A microscope's coarse focus knob, the same for either hand. Sizes are in mm; axial ones run outward from the outer face of its aluminium flange, 56 across and 3.5 thick, with M2.5 threads at 15 radius (60°, 180°, 300°).

On the left, keep clear of gears:

- 21 across on the axis up to 17.1, then 7.5 up to 21.3
- 21 across up to 20.6, round a pin of 3 at 13.25 radius, 0°
- two arms 10 wide, reaching 20 from the axis at 120° and 240°, up to 13.5

The pin ends at 22.5 and needs steadying there. A shaft with a 3.7 collar passes through the middle. A washer of 7 bears on the knob at 24.5.

A fixed ring ends at -4.1, the fine knob starts at 25.1, the bench is 62.5 below. Turning takes 0.25 N m; abuse, 2 N m. It meets 70% ethanol. 6,000 a year.

The knob is also the gear cover, so it is a hollow shell, 62 mm across and 27.5 mm long. At that width two fingers need 250 / 61 = 4 N each, and 31 mm stays free above the bench.

At 6,000 a year one mould pays, and ABS stands wiping with ethanol. The rim is about 2.6 mm thick and the face 3 mm, so they cool evenly. Thirty grip grooves, about 0.8 mm deep, lean inward and run out through the bevel at the front, so the mould opens without slides.

Three cored bosses reach down to the flange and pass the gears. They take long screws from the front, with sunk heads; at 2 N m each carries 2,000 / (3 × 15) = 44 N.

Inside the face, a blind socket takes the last 1.7 mm of the gear pin, which would otherwise stand free. The 4.2 mm centre hole clears the shaft's collar.

CAD program (build123d, mm):

```python
"""Coarse knob. z runs outward from its open rim, which lies at -3 from the flange's outer face.

KNOB_START, KNOB_END and DRUM_X count from the middle of the microscope; there the flange's outer face is at 68.5.
"""

from math import cos, radians, sin, tan
from typing import NamedTuple
from build123d import *

Z = Vector(0, 0, 1)
CUT = Mode.SUBTRACT


class Drill(NamedTuple):
    """A hole. With a pitch it is tapped to its depth, and the core hole goes three pitches further."""
    at: Vector
    along: Vector
    d: float
    depth: float
    pitch: float = 0
    sink: float = 0
    fit: bool = False
    flat: bool = False


def holes(places, along, d, depth, **how):
    return [Drill(Vector(p), along, d, depth, **how) for p in places]


def polar(r, angle, *z):
    return (r * cos(radians(angle)), r * sin(radians(angle)), *z)


def level(places, z):
    return [(x, y, z) for x, y in places]


KNOB_START = 65.5
KNOB_END = 93
MODULE = 0.5
SMALL = 13
LARGE = 40
LAY = MODULE * (SMALL + LARGE) / 2
DRUM_X = 65
DRUM_T = 3.5
KNOB_SCREWS = [polar(15, a) for a in (60, 180, 300)]


def outline(points, plane=Plane.XY, inset=0):
    """A face through points. (x, y, r) is a rounded corner; (x, y, xm, ym) is reached by an arc through (xm, ym)."""
    with BuildSketch() as sketch:
        with BuildLine():
            for a, b in zip(points, [*points[1:], points[0]]):
                ThreePointArc(a[:2], b[2:], b[:2]) if len(b) == 4 else Line(a[:2], b[:2])
        make_face()
        for x, y, r in (p for p in points if len(p) == 3):
            fillet(sketch.vertices().sort_by_distance((x, y))[0], r)
        if inset:
            offset(amount=-inset, kind=Kind.INTERSECTION)
    face = sketch.face()
    return plane * (face if face.normal_at().Z > 0 else -face)


def post(at, along, d, length, draft=1.0):
    """A boss of diameter d at its tip, which grows toward its root."""
    return Solid.make_cone(d / 2, d / 2 + length * tan(radians(draft)), length, Plane(at, z_dir=along))


def rod(at, along, d, length):
    return Solid.make_cylinder(d / 2, length, Plane(at, z_dir=along))


def drill(drills):
    """Cuts the holes from the piece that is being built."""
    for h in drills:
        add(rod(h.at, h.along, h.d, h.depth), mode=CUT)
        if h.pitch:
            add(rod(h.at, h.along, round(h.d - h.pitch, 1), h.depth + 3 * h.pitch), mode=CUT)
        if h.sink:
            add(Solid.make_cone(h.sink / 2, h.d / 2, (h.sink - h.d) / 2, Plane(h.at, z_dir=h.along)), mode=CUT)


def flutes(count, r, width, low, high, slope):
    """Grip grooves that run out through the knob's face."""
    with PolarLocations(0, count):
        add(Solid.make_cone(width / 2, width / 2 + 0.15, high - low, Plane((r, 0, low), z_dir=(-slope, 0, 1))), mode=CUT)


length = KNOB_END - KNOB_START
with BuildPart() as part:
    with BuildSketch(Plane.XZ):
        add(outline([(0, length - 3), (23.5, length - 3, 1), (27.6, 20, 1), (28.4, 0), (31, 0), (30.2, 22, 1.5), (25, length, 1.5), (0, length)]))
    revolve(axis=Axis.Z)
    flutes(30, 31.3, 2.2, 2.5, 24, 0.036)
    add([post((*at, DRUM_X + DRUM_T - KNOB_START), Z, 6.2, length - 5, 0.7) for at in KNOB_SCREWS] + [post((LAY, 0, length - 3.7), Z, 6.5, 1)])
    add([*(post((*at, length), -Z, 2.7, length, 0.6) for at in KNOB_SCREWS), post((LAY, 0, length - 1.7), -Z, 3.05, 4, 0.6)], mode=CUT)
    drill([*holes(level(KNOB_SCREWS, length), -Z, 4.8, 2.8), *holes([(0, 0, length)], -Z, 4.2, 3)])

result = part.part
```
